Needed 5 million times a year, this is the moving contact of a key switch: it must press a welded point at y -4.1, z 3.4 toward -x with about 0.1 N, for 50 million presses. The point is 0.15 mm high and meets a like one on the fixed contact, whose face is at x 3.95. Origin is the switch's centre on the board's top face. It is held in a groove 0.3 mm wide at x 5.9, y -2.4 to 2.4, z 0.8 to 2.1, and connects through a 1.2 mm hole at (5.9, 0) in a 1.6 mm board, reaching at most 3.5 mm below its top face. A cam 0.8 mm wide at y -1.8 slides vertically against it at z 3.3 and holds its inner face at x 4.63 when the switch is open, about 0.3 mm further out than when closed; the room ends at x 6.1, y ±5.0 and z 4.05.

The force is small and the movement repeats 50 million times, so I want a long, soft arm. The groove is too near the contact for a straight one. The strip therefore runs toward +y, turns back in a loop and returns as an arm with 8.2 mm from root to contact.

The model shows the leaf free, as it is made. Made to the shape in which the cam holds it in the open switch, the arm would be slack: it would press with 0 N, not 0.1 N, and the contact would never close. The loop's second bend therefore turns only 80 degrees, so that the free arm stands 10 degrees further toward -x, about 1.4 mm at the contact. About 1.0 mm of that is still sprung when the contact closes, and at about 0.09 N/mm for arm and loop together it gives 0.09 N, or about the 0.1 N needed. The leaf has to go in with its arm held back, clear of the fixed contact.

It is hard-rolled phosphor bronze, 0.15 mm thick, cut and bent in a progressive die. The arm is 1.2 mm high. The loop's inside radius is 0.35 mm, over two thicknesses, so it bends without cracking.

A sharp edge would scrape the cam, so a 1.0 mm wide lip is bent back at 60 degrees and rides on its 0.6 mm outer radius. Reliefs on both sides free it for bending.

Strip of 0.15 mm would rattle in a 0.3 mm groove, and a flat pin 3 mm long would buckle at about 8 N. Embossed ribs 0.15 mm high make pin and anchor plate 0.3 mm thick overall. Barbs grip the groove's ends.

The model, in CadQuery:

```python
"""Contact leaf, drawn free, as it is made; its arm stands 10 degrees further toward -x than the cam holds it in the open switch."""

import math

import cadquery as cq

FLOOR = 0.8
CAM_Y = -1.8
PIN_W, PIN_T, PIN_L, PIN_TIP, PIN_TAPER = 0.9, 0.3, 3.0, 0.4, 0.7
FIXED_X = 3.8
LEAF_PIN_X = 5.9
LEAF_T, ANCHOR_W, ARM_Z = 0.15, 4.8, (2.8, 4.0)
LOOP_Y = 4.5
TIP_Y = -4.75
BEND_R = 0.35
RIB_W, RIBS = 0.2, [(0, -2.1, 1.9), (-1.4, 1.3, 3.3), (1.4, 1.3, 3.3)]  # y, from z, to z: they make terminal and anchor plate 0.3 thick overall
POINT_H = 0.15
GAP = 0.38  # in the open switch, with the arm taken as straight; the cam bows it, and the contacts really stand 0.5 apart
LIP_W, LIP_Z, LIP_R, LIP_ANGLE, LIP_LEG, RELIEF = 1.0, 3.3, 0.45, 60, 0.3, 0.3  # the cam follower: a lip that is bent back, and rides on its radius
BARB = 0.1
BARB_Z = 1.5
BARB_L = 0.5
TIP_R = 0.15
PRELOAD = 10  # degrees that the free arm stands further toward -x than the cam holds it: about 0.1 N on the closed contact
FIXED_FACE = FIXED_X + PIN_T / 2
RIB_H, NOTCH_Z = PIN_T - LEAF_T, LIP_Z + LEAF_T / 2
LEAF_X, ARM_FACE = LEAF_PIN_X - RIB_H / 2, FIXED_FACE + 2 * POINT_H + GAP
ARM_X, ROOT_Y = ARM_FACE + LEAF_T / 2, LOOP_Y - BEND_R - LEAF_T / 2  # of the arm as the cam holds it
BEND_X = ARM_X + BEND_R + LEAF_T / 2  # the loop's second bend has its centre at (BEND_X, ROOT_Y)


def terminal(y):
    """Corners (y, z) of a terminal, from the floor round its tapered tip and back."""
    half = [(PIN_W / 2, FLOOR), (PIN_W / 2, PIN_TAPER - PIN_L), (PIN_TIP / 2, -PIN_L)]
    return [(y - u, z) for u, z in half] + [(y + u, z) for u, z in half[::-1]]


def barb(y, way):
    """Corners (y, z) of a barb that bites into the end of a groove, from below."""
    return [(y, BARB_Z - BARB_L), (y + way * BARB, BARB_Z), (y, BARB_Z + BARB / 2)]


def notch(way):
    """Corners (y, z) of the relief on one side of the lip, from the lip outward."""
    edge = CAM_Y + way * (LIP_W / 2 + RELIEF)
    return [(edge, NOTCH_Z), (edge + way * (NOTCH_Z - ARM_Z[0]), ARM_Z[0])]


ANCHOR_OUTLINE = [(ROOT_Y, ARM_Z[1]), (-ANCHOR_W / 2, ARM_Z[1]), *barb(-ANCHOR_W / 2, -1)[::-1], (-ANCHOR_W / 2, FLOOR), *terminal(0),
                  (ANCHOR_W / 2, FLOOR), *barb(ANCHOR_W / 2, 1), (ANCHOR_W / 2, ARM_Z[0] - BARB_L), (ANCHOR_W / 2 + BARB_L, ARM_Z[0]), (ROOT_Y, ARM_Z[0])]
ARM_OUTLINE = [(ROOT_Y, ARM_Z[0]), *notch(1)[::-1], *notch(-1), (TIP_Y, ARM_Z[0]), (TIP_Y, ARM_Z[1]), (ROOT_Y, ARM_Z[1])]


def rib(x, y, z0, z1):
    """The solid that an embossed rib raises from the face at x: a flat top on walls at 45 degrees."""
    return (
        cq.Workplane("YZ", origin=(x, y, (z0 + z1) / 2))
        .rect(RIB_W + 2 * RIB_H, z1 - z0 + 2 * RIB_H)
        .extrude(RIB_H, taper=45)
    )


leaf = (
    cq.Workplane("YZ", origin=(LEAF_X - LEAF_T / 2, 0, 0))
    .polyline(ANCHOR_OUTLINE).close()
    .extrude(LEAF_T)
    .edges("|X and <Z").fillet(TIP_R)
)
for place in RIBS:
    leaf = leaf.union(rib(LEAF_X + LEAF_T / 2, *place))
    leaf = leaf.cut(rib(LEAF_X - LEAF_T / 2, *place))

# Loop and spring arm; the second bend stops short of 90 degrees by the preload
outer_r = BEND_R + LEAF_T
lean_c, lean_s = math.cos(math.radians(PRELOAD)), math.sin(math.radians(PRELOAD))
lap = ROOT_Y - ANCHOR_W / 2  # length that the loop's strip shares with the arm
loop = (
    cq.Workplane("XY", origin=(0, 0, ARM_Z[0]))
    .moveTo(LEAF_X + LEAF_T / 2, ANCHOR_W / 2)
    .lineTo(LEAF_X + LEAF_T / 2, ROOT_Y)
    .tangentArcPoint((-outer_r, outer_r))
    .lineTo(ARM_X - LEAF_T / 2 + outer_r, LOOP_Y + LEAF_T / 2)
    .tangentArcPoint((-outer_r * lean_c, -outer_r * (1 - lean_s)))
    .line(-lap * lean_s, -lap * lean_c)
    .line(LEAF_T * lean_c, -LEAF_T * lean_s)
    .line(lap * lean_s, lap * lean_c)
    .tangentArcPoint((BEND_R * lean_c, BEND_R * (1 - lean_s)))
    .lineTo(LEAF_X - LEAF_T / 2 - BEND_R, LOOP_Y - LEAF_T / 2)
    .tangentArcPoint((BEND_R, -BEND_R))
    .lineTo(LEAF_X - LEAF_T / 2, ANCHOR_W / 2)
    .close()
    .extrude(ARM_Z[1] - ARM_Z[0])
)
arm = (
    cq.Workplane("YZ", origin=(ARM_X - LEAF_T / 2, 0, 0))
    .polyline(ARM_OUTLINE).close()
    .extrude(LEAF_T)
    .edges("|X and <Y").fillet(TIP_R)
)

# Lip that follows the cam
c, s = math.cos(math.radians(LIP_ANGLE)), math.sin(math.radians(LIP_ANGLE))
lip_outer_r = LIP_R + LEAF_T
lip = (
    cq.Workplane("XZ", origin=(0, CAM_Y + LIP_W / 2, 0))
    .moveTo(ARM_X - LEAF_T / 2, NOTCH_Z)
    .lineTo(ARM_X - LEAF_T / 2, LIP_Z)
    .tangentArcPoint((lip_outer_r * (1 - c), -lip_outer_r * s))
    .line(LIP_LEG * s, -LIP_LEG * c)
    .line(LEAF_T * c, LEAF_T * s)
    .line(-LIP_LEG * s, LIP_LEG * c)
    .tangentArcPoint((-LIP_R * (1 - c), LIP_R * s))
    .lineTo(ARM_X + LEAF_T / 2, NOTCH_Z)
    .close()
    .extrude(LIP_W)
)

# Arm and lip, turned about the bend's centre from where the cam holds them to where they stand free
free_arm = arm.union(lip).rotate((BEND_X, ROOT_Y, 0), (BEND_X, ROOT_Y, 1), -PRELOAD)

result = leaf.union(loop).union(free_arm)
```
